Two forward-looking depth cameras sit in the turret of a floor robot, each well ahead of the steel mast that carries it, and each needs one of these brackets (1,600 a year). Take the centre of the camera's back as datum. The camera is 90 mm wide, 25 high and 25 deep, weighs 75 g, and has M4 threads 14 to each side; a 9 mm cable socket leaves its back 34 to the left. The mast's face is parallel to the camera's back, 121 behind it, with M4 threads 14 to each side and 44 above. The mast screws are driven from the front with the camera in place. It is dry inside, but sills shake the robot.

The mast's threads lie 44 mm above the camera, so a Z shape fits: a tab behind the camera, a level web back to the mast, and a foot turned up. A driver then reaches the foot's screws from the front, over camera and web.

It is 2 mm 5052 aluminium, laser-cut and folded twice at a 2 mm inside radius, which this alloy takes without cracking. No mould is needed and it can stay bare in the dry turret.

The web is 48 mm wide. That carries both screws at ±14 and leaves 5.5 mm to the cable socket. Under the 75 g camera it sags about 0.2 mm (0.74 N on 121 mm, I = 32 mm⁴), which calibration takes out.

The web's underside is 24 mm above the camera's centre, clear of the M4 heads behind it. All four holes are 4.5 mm.

The part in build123d (millimetres):

```python
"""Turret bracket. The origin is the centre of the camera's back; x points left, y up and z forward.

UP and FORE below are only names for the program's z and x axes.
"""

from build123d import *

CUT = Mode.SUBTRACT
UP = (0, 0, 1)
FORE = (1, 0, 0)
PLATE = 5
SHEET = 2
CLEAR = {3: 3.4, 4: 4.5, 5: 5.5, 6: 6.6, 8: 9}  # ISO 273, medium
FRONT_BAY_X = 432
CAMERAS_X = (548, 558, 558)


def about(half, middle=0):
    return (middle - half, middle + half)


def outline(points, r=0, grow=0):
    """A polygon with round corners; a third number at a corner is its own radius."""
    with BuildSketch() as sketch:
        corners = [p[:2] for p in points]
        turn = sum(a[0] * b[1] - a[1] * b[0] for a, b in zip(corners, corners[1:] + corners[:1]))
        Polygon(*(corners if turn > 0 else corners[::-1]), align=None)
        for x, y, *own in points:
            if radius := own[0] if own else r:
                fillet(sketch.vertices().sort_by_distance((x, y, 0))[0], radius)
        if grow:
            offset(amount=grow, kind=Kind.INTERSECTION)
    return sketch.sketch


def along_z(sketch, zs, mode=Mode.ADD):
    extrude(Plane.XY.offset(zs[0]) * sketch, zs[1] - zs[0], dir=UP, mode=mode)


def along_x(sketch, xs, mode=Mode.ADD):
    extrude(Plane.YZ.offset(xs[0]) * sketch, xs[1] - xs[0], dir=FORE, mode=mode)


def circles(d, centres=((0, 0),)):
    with BuildSketch() as sketch:
        with Locations(*centres):
            Circle(d / 2)
    return sketch.sketch


def disc(d, zs, centres=((0, 0),), mode=Mode.ADD):
    along_z(circles(d, centres), zs, mode)


def bore(d, zs, centres=((0, 0),)):
    disc(d, zs, centres, CUT)


def bent(points, t):
    """Section of sheet t thick that lies to the left of the points, bent at an inside radius of t."""
    line = [Vector(p) for p in points]
    ways = [(b - a).normalized() for a, b in zip(line, line[1:])]
    near, far = [], []
    for point, a, b in zip(line, [ways[0], *ways], [*ways, ways[-1]]):
        turn = a.cross(b).Z
        other = point + Vector(UP).cross(a + b) * (t / (1 + a.dot(b)))
        radii = (0, 0) if abs(turn) < 1e-6 else (2 * t, t) if turn > 0 else (t, 2 * t)
        near.append((point.X, point.Y, radii[0]))
        far.append((other.X, other.Y, radii[1]))
    return outline(near + far[::-1])


CAMERA_REACHES = [x - FRONT_BAY_X - PLATE for x in CAMERAS_X]
CAMERA_SCREWS, BRACKET_SCREWS = [(-14, 0), (14, 0)], [(-14, 44), (14, 44)]
reach = CAMERA_REACHES[1]

with BuildPart() as part:
    along_x(bent([(-10, -SHEET), (24, -SHEET), (24, -reach), (54, -reach)], SHEET), about(24))
    bore(CLEAR[4], (-SHEET, 0), CAMERA_SCREWS)
    bore(CLEAR[4], (-reach, SHEET - reach), BRACKET_SCREWS)

result = part.part
```
